Four posts under the hub hold up the spray tank. They stay on the aircraft when the tank is taken off. Please design the post.

At the top it meets the flat underside of a 1.5 mm plate with a 5.5 mm hole; a screwdriver reaches that hole from above while the hub is open. At the bottom it enters a cup on the tank with a 12 mm bore. The cup's base is 32 mm below the plate. A screw head inside rises 5.75 mm from that base, and a 4.2 mm hole crosses the cup 11.5 mm above it. The joint there is undone from outside with one tool, with no loose nut to drop in a field.

Each post carries 50 N with a full tank and 150 N in a hard landing. It is wetted by crop chemicals. 480 a year.

Between plate and screw head there is 26.25 mm. I make the post 25.5 mm long, so that it never lands on the head and the cross screw alone carries the tank.

It is a plain pin turned from 6061-T6, 11.9 mm across. That slides in the 12 mm cup without rattling much, and a 1 mm chamfer at the end helps to find the bore when all four posts enter together.

The top has a blind M5 thread, 12 mm deep, for a screw from inside the hub. The cross hole, 5 mm above the lower end, is threaded M4 in the post itself, so there is no nut to lose. Below it 3 mm of metal takes the pull, far more than 150 N needs. About 4 mm stays solid between the two threads' drillings. The post is anodised with its threads masked.

The model, in build123d:

```python
"""Tank hanger. It stays on the hub; with the four cross screws out, the tank drops off its posts.
z = 0 is the post's lower end, 6.5 mm above the cup's base, and +z points up to the plate."""

from build123d import *

ARM_Z = 565
PITCH = {3: 0.5, 4: 0.7, 5: 0.8, 9.73: 0.907, 10: 1.5, 28: 3, 38: 4}
PLATE_T, HUB_GAP = 1.5, 38
FLOOR_Z = ARM_Z - HUB_GAP / 2
UNDER_Z = FLOOR_Z - PLATE_T
TANK_TOP = 498
BEAM_H = 13
TANK_BOSS_FLANGE_T = 1.5
BOSS_Z = TANK_TOP + BEAM_H + TANK_BOSS_FLANGE_T
HANGER_D = 12
HANGER_PLAY = 0.1
HANGER_THREAD = 12
HANGER_END = 6.5
HANGER_BOLT_Z = 11.5
HANGER_L = UNDER_Z - BOSS_Z - HANGER_END
UP = (Align.CENTER, Align.CENTER, Align.MIN)


def section(points):
    """Half of a round piece's section, as (radius, height), ready to revolve about z."""
    with BuildSketch(Plane.XZ) as half:
        Polygon(*points, align=None)
    return half.sketch


def rod(d, start, end, mode=Mode.ADD):
    way = Vector(end) - Vector(start)
    with Locations(Plane(origin=start, z_dir=way)):
        Cylinder(d / 2, way.length, align=UP, mode=mode)


def bore(d, start, end):
    rod(d, start, end, Mode.SUBTRACT)


def tapped(d, at, way, deep):
    """A blind thread, with the tap drill three pitches deeper."""
    at, way = Vector(at), Vector(way)
    bore(d, at, at + way * deep)
    bore(d - PITCH[d], at, at + way * (deep + 3 * PITCH[d]))


HANGER_SKIN = [((HANGER_D - HANGER_PLAY) / 2 - 1, 0), ((HANGER_D - HANGER_PLAY) / 2, 1), ((HANGER_D - HANGER_PLAY) / 2, HANGER_L)]

z = HANGER_BOLT_Z - HANGER_END
with BuildPart() as hanger:
    revolve(section([(0, 0), *HANGER_SKIN, (0, HANGER_L)]), Axis.Z)
    tapped(5, (0, 0, HANGER_L), (0, 0, -1), HANGER_THREAD)
    bore(4, (0, -HANGER_D, z), (0, HANGER_D, z))

result = hanger.part
```
